We need the small gear on the motor of a toy drone's rotor drive, 800,000 a year for four motors on each drone. It sits on a knurled 1.0 mm shaft that stands 4 mm out of the motor's face, and turns an acetal crown gear of 45 teeth, module 0.3 and 20° pressure angle, at 5 to 1. From the motor's face, the crown teeth lie between 1.1 and 2.3 mm along the shaft; their tips are 1.18 mm and their roots 1.84 mm from the shaft's axis. Peak torque is 1.1 mN m, and the speed reaches 47,500 rpm, dry and in a vented housing.

A ratio of 5 against 45 teeth gives 9 teeth. So few would have thin roots, so the profile is shifted outward by 0.2 of the module. The tip radius becomes 1.71 mm, which leaves 0.13 mm to the crown's root.

At 1.1 mN m the force at the tip is 1.1/1.71 = 0.64 N. On a root 0.43 mm thick and 1.2 mm of face, with a lever of 0.66 mm, that bends the tooth to about 11 MPa, which nylon carries. Nylon also runs dry against acetal with less wear than acetal on itself, and at this number it is moulded.

The bore is 0.99 mm, a press fit on the shaft, with a lead-in at the motor end. A 0.8 mm collar at that end lengthens the grip and takes the mould's gate, clear of the teeth. The whole is 3.2 mm long; set 0.2 mm off the motor, its teeth cover the crown's face with room at both ends.

The part in CadQuery (millimetres):

```python
"""Pinion. Nine involute teeth, with a collar toward the motor."""

import math
import cadquery as cq

MOTOR_SHAFT_D = 1
MODULE = 0.3
PINION_TEETH = 9
PINION_SHIFT = 0.2
PINION_L = 3.2
PINION_COLLAR = 0.8
PINION_GRIP = 0.01


def tan(degrees):
    return math.tan(math.radians(degrees))


def polar(r, degrees):
    return r * math.cos(math.radians(degrees)), r * math.sin(math.radians(degrees))


def pinion_half_angle(r):
    """Half the angle of a pinion tooth at radius r, in radians."""
    involute = lambda a: math.tan(a) - a
    base = MODULE * PINION_TEETH / 2 * math.cos(math.radians(20))
    return (math.pi / 2 + 2 * PINION_SHIFT * tan(20)) / PINION_TEETH + involute(math.radians(20)) - involute(math.acos(min(base / r, 1)))


def at(r, side, k):
    """The point at radius r on one side (-1 or 1) of tooth k."""
    return polar(r, k * 360 / PINION_TEETH + side * math.degrees(pinion_half_angle(r)))


PITCH_R = MODULE * PINION_TEETH / 2
PINION_TIP, PINION_ROOT = PITCH_R + MODULE * (1 + PINION_SHIFT), PITCH_R - MODULE * (1.2 - PINION_SHIFT)

base = PITCH_R * math.cos(math.radians(20))
middle = (base + PINION_TIP) / 2

profile = cq.Workplane("XY", origin=(0, 0, PINION_COLLAR)).moveTo(*at(PINION_ROOT, -1, 0))
for k in range(PINION_TEETH):
    profile = (
        profile.lineTo(*at(base, -1, k))
        .threePointArc(at(middle, -1, k), at(PINION_TIP, -1, k))
        .lineTo(*at(PINION_TIP, 1, k))
        .threePointArc(at(middle, 1, k), at(base, 1, k))
        .lineTo(*at(PINION_ROOT, 1, k))
    )
    if k < PINION_TEETH - 1:
        profile = profile.lineTo(*at(PINION_ROOT, -1, k + 1))
teeth = profile.close().extrude(PINION_L - PINION_COLLAR)

collar = cq.Workplane("XY").circle(PINION_ROOT + 0.3 / 2).extrude(PINION_COLLAR)

result = (
    teeth.union(collar)
    .faces("<Z")
    .workplane(origin=(0, 0, 0))
    .cskHole(MOTOR_SHAFT_D - PINION_GRIP, MOTOR_SHAFT_D + 0.3, 2 * 35)
)
```
